This piece closes the belt drive at the foot of an electric cylinder, and it also carries the whole leg on its lower joint. 300 a year.

Datum: the ball screw's axis, at the motor plate's underside. The plate is 64 mm wide and runs from 32 mm behind the axis to 96.5 mm in front. It has M5 threads at (±26, ±26) mm and 4 mm dowels at (−17, ±27.5), 5 mm proud.

Below it hang the screw's pulley, 50.1 mm over the belt and 21.5 mm deep, and the motor's, 33 mm across and 23 mm deep, at 61.75 ± 1.5 mm in front.

The joint's fork bolts on underneath, on the screw's axis: spigot 15.96 × 3 mm, M5 threads at (±6.5, ±14). A clamp for the motor's cables needs an M4 thread at the front end.

Force through the joint: 7,160 N, push or pull. Keep dust and fingers out.

Since the leg's force passes through it, the cover is a milled 6061 block, not a sheet lid. It is 32 mm high: an 8 mm floor and a pocket 24 mm deep, which clears the motor's pulley by 1 mm.

The fork's four M5 screws go in from the pocket, with heads sunk 4 mm so that they pass under the turning pulley. Each carries 7,160 / 4 = 1,790 N, and 4 mm of floor remains under it. A 16 mm bore centres the fork.

The pocket tapers from 54 mm wide at the screw to 39 mm at the motor, with room for the tensioning travel. Beside the screw's pulley its side walls are 5 mm thick. Two corner screws stand so near the belt that the pocket has notches for them. The front wall is 13.75 mm thick and takes the M4 hole, drilled 11 mm deep.

One dowel fits a hole and the other a slot, so small spacing errors don't bind.

The model, in FreeCAD:

```python
"""Belt cover. Carries the leg's lower fork; z = 0 is its outer face. To change the belt, prop the platform that the legs carry, undo the four corner screws and lift the cylinder off."""

import math
import FreeCAD as App
import Part
from FreeCAD import Vector

LEAD_IN = 0.5  # chamfer on bores, spigots and shaft ends
CLEAR = {3: 3.4, 4: 4.5, 5: 5.5, 6: 6.6, 8: 9}  # clearance holes
COUNTERBORE = {5: (9.5, 5.5), 6: (11, 6.5)}  # diameter, depth
PITCH = {3: 0.5, 4: 0.7, 5: 0.8, 6: 1, 8: 1.25}
DOWEL_FLOAT, DOWEL_PLAY = 0.5, 0.03  # the second dowel of a pair stands in a slot: room toward the first and away from it, and play across
FORK_SPIGOT = 16
FORK_SPIGOT_L = 3
FORK_SCREWS = (13, 28)  # four M5
BELT_CENTRES = 61.75  # for a 245 mm belt
HOUSING_W, HOUSING_NOSE, HOUSING_CORNER = 64, 96.5, 5  # width; from the screw's axis to the motor's end
COVER_H, COVER_FLOOR, COVER_POCKET = 32, 8, (54, 39)
COVER_SCREWS, COVER_DOWEL, COVER_DOWEL_L, COVER_DOWEL_AT = 52, 4, 10, (-17, 27.5)
COVER_NOTCH = 6  # the two screws beside the belt stand in notches of the pocket
COVER_SINK = 4  # counterbores in the cover's floor, for the fork's screws
CLAMP_AT = 16
CLAMP_TAP = 9.5
CLAMP_DRILL = 11
TENSION = 1.5  # the motor slides this far each way


def grid(w, h, x=0, y=0):
    return [(x + i * w / 2, y + j * h / 2) for i, j in ((-1, -1), (1, -1), (1, 1), (-1, 1))]


COVER_DOWELS = [(COVER_DOWEL_AT[0], side * COVER_DOWEL_AT[1]) for side in (-1, 1)]


def tapered_slot(length, r0, r1):
    """Round two circles, at the origin and along x."""
    lean = math.asin((r0 - r1) / length)
    flank = lambda x, r, side: Vector(x + r * math.sin(lean), side * r * math.cos(lean), 0)
    edges = [
        Part.Arc(flank(0, r0, 1), Vector(-r0, 0, 0), flank(0, r0, -1)),
        Part.LineSegment(flank(0, r0, -1), flank(length, r1, -1)),
        Part.Arc(flank(length, r1, -1), Vector(length + r1, 0, 0), flank(length, r1, 1)),
        Part.LineSegment(flank(length, r1, 1), flank(0, r0, 1)),
    ]
    return Part.Face(Part.Wire([e.toShape() for e in edges]))


def slot_along_y(at, centres, width):
    """A slot with its middle at a point; centres is the distance between its ends' axes."""
    slot = tapered_slot(centres, width / 2, width / 2)
    slot.translate(Vector(-centres / 2, 0, 0))
    slot.rotate(Vector(0, 0, 0), Vector(0, 0, 1), 90)
    slot.translate(Vector(at[0], at[1], 0))
    return slot


def raised(face, z, height):
    return face.translated(Vector(0, 0, z)).extrude(Vector(0, 0, height))


# Body
cover = Part.makeBox(HOUSING_W / 2 + HOUSING_NOSE, HOUSING_W, COVER_H, Vector(-HOUSING_W / 2, -HOUSING_W / 2, 0))
cover = cover.makeFillet(HOUSING_CORNER, [e for e in cover.Edges if e.BoundBox.ZLength > COVER_H / 2])
cover = cover.makeChamfer(LEAD_IN, [e for e in cover.Edges if e.CenterOfMass.z < 0.001])

# Pocket for the belt
pocket = raised(tapered_slot(BELT_CENTRES + TENSION, COVER_POCKET[0] / 2, COVER_POCKET[1] / 2), COVER_FLOOR, COVER_H)
notches = raised(slot_along_y((COVER_SCREWS / 2, 0), COVER_SCREWS, COVER_NOTCH), COVER_FLOOR, COVER_H)
cover = cover.cut(pocket.fuse(notches).removeSplitter())

# Bore for the fork's spigot
holes = [
    Part.makeCylinder(FORK_SPIGOT / 2, FORK_SPIGOT_L + LEAD_IN),
    Part.makeCone(FORK_SPIGOT / 2 + LEAD_IN, FORK_SPIGOT / 2, LEAD_IN),
]

# Corner screws, with their heads in the outer face
for x, y in grid(COVER_SCREWS, COVER_SCREWS):
    holes.append(Part.makeCylinder(CLEAR[5] / 2, COVER_H, Vector(x, y, 0)))
    holes.append(Part.makeCylinder(COUNTERBORE[5][0] / 2, COUNTERBORE[5][1], Vector(x, y, 0)))

# Fork's screws, with their heads in the pocket's floor
for x, y in grid(*FORK_SCREWS):
    holes.append(Part.makeCylinder(CLEAR[5] / 2, COVER_FLOOR, Vector(x, y, 0)))
    holes.append(Part.makeCylinder(COUNTERBORE[5][0] / 2, COVER_SINK, Vector(x, y, COVER_FLOOR - COVER_SINK)))

# Dowels; the slot's flanks fit the dowel and clock the piece; it runs along y, toward the other dowel
dowel_depth = COVER_DOWEL_L / 2 + 2
holes.append(Part.makeCylinder(COVER_DOWEL / 2, dowel_depth, Vector(*COVER_DOWELS[0], COVER_H - dowel_depth)))
dowel_slot = slot_along_y(COVER_DOWELS[1], 2 * DOWEL_FLOAT, COVER_DOWEL + DOWEL_PLAY)
holes.append(raised(dowel_slot, COVER_H - dowel_depth, dowel_depth))

# Tapped hole in the nose
clamp = Vector(HOUSING_NOSE, 0, CLAMP_AT)
holes.append(Part.makeCylinder(4 / 2, CLAMP_TAP, clamp, Vector(-1, 0, 0)))
holes.append(Part.makeCylinder((4 - PITCH[4]) / 2, CLAMP_DRILL, clamp, Vector(-1, 0, 0)))

for hole in holes:
    cover = cover.cut(hole)

result = cover.removeSplitter()
Part.show(result)
```
